We need the resistance track for a round laboratory hotplate: 600 W at 230 V, clamped flat between two insulating sheets under an aluminium plate. Expect about 520 °C at the track.

Datum: centre of the plate. The sheets are 124 mm across. They have notches 9 mm wide for earthed bosses, open to the rim, with round inner ends centred at radius 58.5 mm; these are at 0°, 30°, 90°, 150°, 210°, 270° and 330°. Sensor leads pass through a 6 mm hole at x = 43, y = 0. Keep 3 mm from every edge of the sheets, notches and hole included.

Sensors lie in a groove above the strip y = ±3, from x = 3 to x = 46, where the plate cannot draw heat from a track. Two flat supply leads, 2.8 mm wide, are welded on from below at y = ±5.5, between x = -53.5 and -46.5. Magnet and liquid are close by, so every tenth of thickness counts. Quantity is 10,000 a year.

Nichrome foil 0.05 mm thick adds almost nothing to the stack and stands the temperature. It is laser cut as one continuous track.

For 600 W the track needs 230² / 600 = 88 ohm. At 1.08 ohm mm²/m and a section of 1.3 x 0.05 mm, that takes 5.3 m. I fold it into hairpins at 1.65 mm pitch, which leaves 0.35 mm between tracks and spreads the power at about 7 W/cm².

There are two mirrored halves of 32 hairpins each, one on either side of the sensor strip, joined at the +x end. Each hairpin drops about 4 V on average, so the narrow gaps see little voltage. Within the foil, full mains appears only between the two weld tabs, which are 7 mm apart. Near the live tab the track also stands at almost full mains to the earthed boss, across the 3 mm kept at its notch. The tabs are 7 x 4 mm, wider than the leads, to give the welds room.

The hairpins stop at radius 59 mm and shorten around the bosses to keep the 3 mm.

The model, in CadQuery:

```python
"""Heating element. Two like halves, joined at the far end of the lane, so that neighbouring tracks differ by few volts."""

import math
import cadquery as cq

PACK_D = 124
BOSS_R = 58.5
CLAMPS = (30, 90, 150, 210, 270, 330)
NOTCH_W = 9
CREEPAGE = 3
FOIL_T, TRACK, TRACK_PITCH, HAIRPINS, ELEMENT_X = 0.05, 1.3, 1.65, 32, -54  # 5.3 m of track: 88 ohm, 7 W/cm2
LANE, WIDE_LANE, WIDE_X = 6, 17, 37  # free of foil for the sensors, and wider at its ends for the leads
TUBES = [(-46.5, -5.5), (-46.5, 5.5)]
TAIL_W = 2.8
TAIL_FOOT = 7
ELEMENT_R = PACK_D / 2 - CREEPAGE


def ring(angles, r):
    return [(r * math.cos(math.radians(a)), r * math.sin(math.radians(a))) for a in angles]


def element_path():
    """The middle line of half the element: hairpins that stand on the lane and reach as far as rim and bosses let them."""
    half, keep, path = (TRACK_PITCH + TRACK) / 2, NOTCH_W / 2 + CREEPAGE, []
    for k in range(HAIRPINS):
        x = ELEMENT_X + (2 * k + 0.5) * TRACK_PITCH
        tip = math.sqrt(ELEMENT_R ** 2 - (abs(x) + half) ** 2)
        for bx, by in ring(CLAMPS, BOSS_R):
            if by > 0 and abs(x - bx) < keep + half:
                tip = min(tip, by - math.sqrt(keep ** 2 - max(abs(x - bx) - half, 0) ** 2))
        feet = [((WIDE_LANE if abs(x + s * TRACK_PITCH) > WIDE_X else LANE) + TRACK) / 2 for s in (-1, 1)]
        left, right = x - TRACK_PITCH / 2, x + TRACK_PITCH / 2
        path += [(left, feet[0]), (left, tip - TRACK / 2), (right, tip - TRACK / 2), (right, feet[1])]
    return [(ELEMENT_X, TUBES[1][1]), *path[1:-1]]


path = element_path()
element = (
    cq.Workplane("XY")
    .polyline([*path, *[(x, -y) for x, y in path[::-1]]])
    .offset2D(TRACK / 2, "arc")
    .extrude(FOIL_T)
)
tabs = (  # weld tabs
    cq.Workplane("XY")
    .pushPoints([(ELEMENT_X - 1 + TAIL_FOOT / 2, y) for _, y in TUBES])
    .rect(TAIL_FOOT, TAIL_W + 1.2)
    .extrude(FOIL_T)
)

result = element.union(tabs)
```
